The intake of a bottle-top pump telescopes to suit the bottle's depth. A wide tube slides on a narrow one, and its upper end needs a mouth that guides it and keeps the two from parting. Datum: the wide tube's upper end.

- Wide tube: FEP, 8.5 mm outside, 7 mm bore. The part is fixed to it for good.
- Narrow tube: 6 mm outside, sliding through.
- A gland on the narrow tube's lower end, 7.1 mm across with its edge bevelled to 6.8 mm, must be stopped when the user pulls with up to 20 N.
- Clear space round the tubes: 20 mm across.
- At the top of its travel it stops against the end of a fixed sleeve, 7.5 mm inside and 9.7 mm outside.
- Immersed in dilute acids, alkalis or ethanol.
- 4,000 a year.

Since the mouth is fixed to an FEP tube and stands in reagent, I make it of FEP too and weld it on. There is then no adhesive to attack. It is a small ring, turned, drilled and counterbored in one chucking.

The 6.2 mm bore guides the 6 mm tube with 0.1 mm all round and is too small for the gland. The flat overlap inside the bevel is about 6 mm², so a 20 N pull presses with 3.3 MPa, well inside what FEP bears briefly.

A counterbore 8.55 mm wide and 0.5 mm deep drops over the tube's end and centres the ring for welding. The outside is 10.4 mm, which leaves a rim of nearly 1 mm round the tube. Above the tube's end the ring is 1 mm thick, and its flat top meets the sleeve.

The model, in CadQuery:

```python
"""Intake lip."""

import cadquery as cq

OUTER_D = 8.5
LIP = (10.4, 6.2, 1)
LIP_RECESS = 0.5

outside, bore, height = LIP
recess = cq.Workplane("XY").circle((OUTER_D + 0.05) / 2).extrude(-LIP_RECESS)
lip = (
    cq.Workplane("XY", origin=(0, 0, -LIP_RECESS))
    .circle(outside / 2)
    .circle(bore / 2)
    .extrude(LIP_RECESS + height)
    .cut(recess)
)

result = lip
```
